Job: turn a walking toy's leg from the end of its drive shaft. The same piece serves both sides. Distances run outward from the middle of the hip.

- Shaft: 3 mm steel, with a flat 0.6 mm deep from 13.4 mm to its end at 20.8 mm. The flat faces the leg's pivot and ends in a shoulder.
- Housing: a round recess 30.6 mm across with its floor at 18.6 mm, and a 5.8 mm hole round the shaft, which ends at the shaft's bearing, at 13.2 mm.
- Leg: a hole 6.4 mm across at its inner end and 6.1 mm at its outer end, 6 mm off the shaft's axis, through a thigh that lies between 21.4 and 34.2 mm.
- A 2 × 6 tapping screw with an 8 mm head must keep the leg on.
- Torque: 13 mN m walking, 172 mN m jammed.
- 200,000 a year, in a visible colour without paint.

A jam puts 172 / 6 = 29 N on the pivot, and the leg rubs there on every turn. Red acetal takes both, and moulding makes disc, hub and pin in one piece.

The disc is 30 mm across and 1.7 mm thick, 0.3 mm clear of the recess all round and behind. Its 5.4 mm hub reaches in to the shaft's shoulder. The D-shaped hole is 0.1 mm tight, so the disc drives without a screw and fits one way only.

The pin is 6.2 mm across at its root, tapers with the hole and ends at 34.5 mm, just past the thigh, so the screw's head keeps the leg without clamping it. It is cored from behind. Its root sees 29 × 6.5 / 21.5 mm³ = 9 MPa; the thin disc beside it sees more, so a jam must be tested. The gate sits on a flat 0.4 mm deep, opposite the pin, where its stub clears the recess.

The model, in FreeCAD:

```python
"""Crank disc. z is the distance from the middle of the hip."""

import math
import FreeCAD as App
import Part
from FreeCAD import Vector

DRAFT = 1.0
PIN_DRAFT = 0.6  # bosses, ribs and bores
LEAD_IN = 0.3
PLAY = 0.3
HUB_GRIP = 0.1
PILOT_D = 1.6
PILOT_DEEP = 6.5
PEG_L = 3
CRANK_R = 6
LEG_X = 30
END_PLAY = 0.2
SHAFT_D = 3
SHAFT_FLAT = 0.6
RECESS_X = 18.6
DISC_D, DISC_T, DISC_RING_D, DISC_EYE_D, DISC_EYE_DEEP = 30, 1.7, 18, 4.6, 0.6
GATE_FLAT = 0.4  # on the disc's rim, opposite the pin: it lies 0.7 from the recess's wall, and what is left of the gate must stay shorter than that
BEARING_X = (10.2, 13.2)
HUB_D, HUB_X = 5.4, BEARING_X[1] + END_PLAY  # the disc's hub stops on the shoulder of the shaft's flat
PIN_D, PIN_COLLAR_D, PIN_END_X = 6.2, 8.2, 34.5
LEG_IN = 8.6


def lean(high, angle=DRAFT):
    return high * math.tan(math.radians(angle))


def turned(profile, at=(0, 0)):
    """A profile of (radius, height), turned about the vertical through at."""
    x, y = at
    points = [Vector(x + r, y, z) for r, z in profile]
    outline = Part.makePolygon(points + points[:1])
    return Part.Face(outline).revolve(Vector(x, y, 0), Vector(0, 0, 1), 360)


def drum(at, d, top, edge=0.0, base=0.0, draft=DRAFT):
    """A round pad, d across at its base, whose edge can be chamfered."""
    way, high, r = math.copysign(1, top - base), abs(top - base), d / 2
    rim = [(r - lean(high - edge, draft), top - way * edge)] if edge else []
    rim.append((r - lean(high, draft) - edge, top))
    return turned([(0, base), (r, base), *rim, (0, top)], at)


def socket(at, d, mouth, floor):
    """A blind hole with a lead-in: parallel over the length of a peg, and tapered beyond it."""
    way = math.copysign(1, floor - mouth)
    end = d / 2 - lean(abs(floor - mouth) - PEG_L, PIN_DRAFT)
    return turned([
        (0, mouth),
        (d / 2 + LEAD_IN / 2, mouth),
        (d / 2, mouth + way * LEAD_IN),
        (d / 2, mouth + way * PEG_L),
        (end, floor),
        (0, floor),
    ], at)


def flatted(d, height):
    """A section of the disc's hole; its flat faces the crank pin."""
    x = d / 2 - SHAFT_FLAT
    y = math.sqrt((d / 2) ** 2 - x ** 2)
    start, end = Vector(x, y, height), Vector(x, -y, height)
    arc = Part.Arc(start, Vector(-d / 2, 0, height), end)
    return Part.Wire([arc.toShape(), Part.LineSegment(end, start).toShape()])


back, pin, leg = RECESS_X + PLAY, (CRANK_R, 0), LEG_X - LEG_IN - 0.1
face, hole = back + DISC_T, SHAFT_D - HUB_GRIP

plate = drum((0, 0), DISC_D, face, 0.3, base=back)
gate = GATE_FLAT - DISC_D / 2
room = Part.Face(Part.makePolygon([
    Vector(gate, -DISC_D, back),
    Vector(DISC_D, -DISC_D, back),
    Vector(DISC_D, -DISC_D, leg),
    Vector(gate + lean(leg - back), -DISC_D, leg),
    Vector(gate, -DISC_D, back),
])).extrude(Vector(0, 2 * DISC_D, 0))
plate = plate.common(room)

disc = plate.multiFuse([
    drum((0, 0), DISC_RING_D, face + 0.15, base=face, draft=45),
    drum((0, 0), HUB_D, HUB_X, LEAD_IN, base=back, draft=PIN_DRAFT),
    drum(pin, PIN_COLLAR_D, leg, base=face),
    drum(pin, PIN_D, PIN_END_X, LEAD_IN, base=leg, draft=PIN_DRAFT),
]).removeSplitter()

disc = disc.cut(drum((0, 0), DISC_EYE_D, face - DISC_EYE_DEEP, base=leg))
disc = disc.cut(Part.makeLoft([
    flatted(hole + LEAD_IN, HUB_X),
    flatted(hole, HUB_X + 2 * LEAD_IN),
    flatted(hole, face),
], True, True))
disc = disc.cut(socket(pin, PILOT_D, PIN_END_X, PIN_END_X - PILOT_DEEP - 0.5))

# cored from behind
core_r, core_high = (PIN_D - 3) / 2, PIN_END_X - PILOT_DEEP - 2 - back
disc = disc.cut(Part.makeCone(core_r + lean(core_high, PIN_DRAFT), core_r, core_high, Vector(*pin, back)))

result = disc.removeSplitter()
Part.show(result)
```
